- Drives a robot's lift along a hardened rack: module 3, 20°, straight teeth.
- Datum: the gearbox's mounting face. The rack's teeth lie from 68 to 98 mm beyond it, with their pitch line 36 mm from the shaft's axis. Slots let the gearbox shift 1.5 mm either way, toward the rack or off it, to set the backlash.
- Shaft: 32 mm k6 (32.01 at mid-tolerance), from a shoulder at 32 mm to its end at 98 mm; key 10 mm wide, standing 19 mm from the axis. An M12 thread in the end can hold a retaining plate.
- The finished drive goes in through a 96 mm bore.
- Peak thrust 9 kN, reversing; top speed 1.1 m/s, about 290 rpm. The gearbox gives 330 N m at most.
- No knock when the torque reverses.
- Grease-lubricated, in dust; 100 a year.

A pitch radius of 36 mm at module 3 means 24 teeth and a tip of 78 mm, which passes the 96 mm bore. The teeth are 32 mm wide and overlap the rack by 1 mm on each side.

Root stress is about 9,000 / (30 × 3 × 0.34) = 290 MPa, and it reverses. Hence 16MnCr5: turned, broached, hobbed, case hardened and ground. The roots have 1.35 mm fillets, and the teeth are cut 0.25 mm thin for backlash.

A 54 mm hub reaches back to the shaft's shoulder. The total of 67 mm is 1 mm more than the shaft, so a retaining plate presses on the pinion and not on the shaft.

Against knocking, the bore is ground to 31.97 mm and shrunk on. The grip is estimated at 700 N m, twice the gearbox's peak; the key is only a second path. This ends the knock on the shaft, not in the teeth, which still cross their 0.25 mm of backlash when the thrust reverses. The gearbox must be set 0.2 mm nearer to the rack, which takes up 2 × 0.2 × tan 20° = 0.15 mm; across the last 0.10 mm a lighter knock remains.

The part in build123d (millimetres):

```python
"""Lift pinion. z = 0 is its toothed end, 99 mm beyond the gearbox's mounting face; z runs back toward the gearbox."""

import math
from build123d import *

BACKLASH = 0.25
LIFT_MODULE, LIFT_TEETH, LIFT_FACE = 3, 24, 32
BOX_SHAFT = 32
KEY_W = 10
KEYWAY_TO = 19.3
KEYWAY_R = 0.5
PINION_L = 67
PINION_HUB = 54
PINION_BORE = BOX_SHAFT - 0.03


def polar(radius, degrees):
    return radius * math.cos(math.radians(degrees)), radius * math.sin(math.radians(degrees))


def broken(points):
    """A turned outline (r, z); a third number is that corner's chamfer."""
    out = []
    for before, (r, z, *size), after in zip(points[-1:] + points[:-1], points, points[1:] + points[:1]):
        for other in (before, after) if size else ():
            share = size[0] / math.dist((r, z), other[:2])
            out.append((r + (other[0] - r) * share, z + (other[1] - z) * share))
        out += [] if size else [(r, z)]
    return out


def outline(points, plane=Plane.XY):
    area = sum(a[0] * b[1] - a[1] * b[0] for a, b in zip(points, points[1:] + points[:1]))
    with BuildSketch(plane) as sketch:
        Polygon(*(points if area > 0 else points[::-1]), align=None)
    return sketch.sketch


def half_section(points):
    return outline(broken(points), Plane.XZ)


def gear_outline(module, teeth, backlash=0, root_fillet=0):
    """Involute teeth of 20 degrees, the first on +x."""
    pitch_r = module * teeth / 2
    base_r, tip_r, root_r = pitch_r * math.cos(math.radians(20)), pitch_r + module, pitch_r - 1.25 * module
    involute = lambda r: math.tan(math.acos(base_r / r)) - math.acos(base_r / r)
    half = lambda r: math.degrees((math.pi * module / 2 - backlash) / (2 * pitch_r) + involute(pitch_r) - involute(r))
    start_r = max(base_r, root_r)
    radii = [start_r + (tip_r - start_r) * share for share in (0, 0.1, 0.3, 0.6, 1)]
    with BuildSketch() as tooth:
        with BuildLine():
            flanks = [[polar(r, side * half(r)) for r in radii] for side in (-1, 1)]
            for flank in flanks:
                Spline(flank)
            Line(flanks[0][-1], flanks[1][-1])
            Polyline(flanks[0][0], polar(root_r - 1, -half(start_r)), polar(root_r - 1, half(start_r)), flanks[1][0])
        make_face()
    with BuildSketch() as sketch:
        Circle(root_r)
        with PolarLocations(0, teeth):
            add(tooth.sketch)
        if root_fillet:
            fillet([v for v in sketch.vertices() if abs(math.hypot(v.X, v.Y) - root_r) < 0.01 and abs(v.Y) > 0.01], root_fillet)
    return sketch.sketch


def pinion_blank(module, teeth, face):
    tip, shaft, hub = module * (teeth + 2) / 2, PINION_BORE / 2, PINION_HUB / 2
    return [(shaft, 0, 1), (tip, 0, 1), (tip, face, 1), (hub, face, 1), (hub, PINION_L, 1), (shaft, PINION_L, 1)]


module = LIFT_MODULE
teeth = LIFT_TEETH
face = LIFT_FACE

with BuildPart() as gear:
    extrude(gear_outline(module, teeth, BACKLASH, 0.45 * module), PINION_L)
    revolve(half_section(pinion_blank(module, teeth, face)), Axis.Z, mode=Mode.INTERSECT)
    with BuildSketch():
        RectangleRounded(KEYWAY_TO, KEY_W, KEYWAY_R, align=(Align.MIN, Align.CENTER))
    extrude(amount=PINION_L, mode=Mode.SUBTRACT)

result = gear.part
```
